- Carries one undriven corner of a small travelling bridge inside a claw machine, in the player's view.
- Axle: a fixed steel shoulder 6 mm in diameter and 20 mm long, between the bridge's side plate and a 10 mm screw head.
- Rail: a polished stainless rod of 8 mm. Its centre lies 13 mm out from the plate and 16 mm below the axle.
- The wheel also keeps the bridge in line between its two rails. At one end of the travel it meets an upright steel plate and stops the bridge.
- A peg under the rod, midway between this wheel and the driven one on the same plate, leaves a gap of 1.3 mm to the rod. With the driven wheel down, this wheel can lift 2.6 mm.
- Load about 10 N; speed 125 mm/s; ten hours a day, no lubrication.
- Two a machine, 1,200 a year.

Acetal runs dry on a steel axle and on a steel rod, so the wheel needs neither bearing nor tyre. On the 6.1 mm bore, 10 N over 19.6 mm of length is less than 0.1 MPa. It is turned from rod in one chucking, which keeps bore and tread true to each other.

The 16 mm between axle and rod sets the tread at 24 mm across the groove's floor. The groove is round, with a radius of 4.25 mm against the rod's 4 mm, so the rod finds the middle without wedging. The 30 mm rim gives flanks 3 mm high. They guide the bridge and stand 0.4 mm higher than the 2.6 mm that the wheel can lift, so the peg's gap must not grow.

A boss of 12 mm, 6 mm long, carries the groove out to the rail and holds the rim away from the side plate. The overall length leaves 0.4 mm of play on the 20 mm shoulder.

The part in FreeCAD (millimetres):

```python
"""Idler wheel. Its axle is z; z = 0 is the boss's end, 0.2 mm from the side plate, and +z runs away from the plate."""

import FreeCAD as App
import Part
from FreeCAD import Vector

TREAD_D = 24
WHEEL_D = 30
RAIL_GROOVE = 8.5
WHEEL_OUT = 13
IDLER_L = 19.6
IDLER_GAP = 0.2
IDLER_BORE = 6.1
WHEEL_BOSS = 12


def groove(body, floor_r, z, width):
    """Turns a round-bottomed groove."""
    return body.cut(Part.makeTorus(floor_r + width / 2, width / 2, Vector(0, 0, z)))


bore, boss, rim, middle = IDLER_BORE / 2, WHEEL_BOSS / 2, WHEEL_D / 2, WHEEL_OUT - IDLER_GAP
boss_l = 2 * middle - IDLER_L

wheel = Part.makeCylinder(rim, IDLER_L - boss_l, Vector(0, 0, boss_l))
wheel = wheel.fuse(Part.makeCylinder(boss, boss_l)).removeSplitter()
wheel = wheel.cut(Part.makeCylinder(bore, IDLER_L + 2, Vector(0, 0, -1)))
wheel = groove(wheel, TREAD_D / 2, middle, RAIL_GROOVE)

result = wheel
Part.show(result)
```
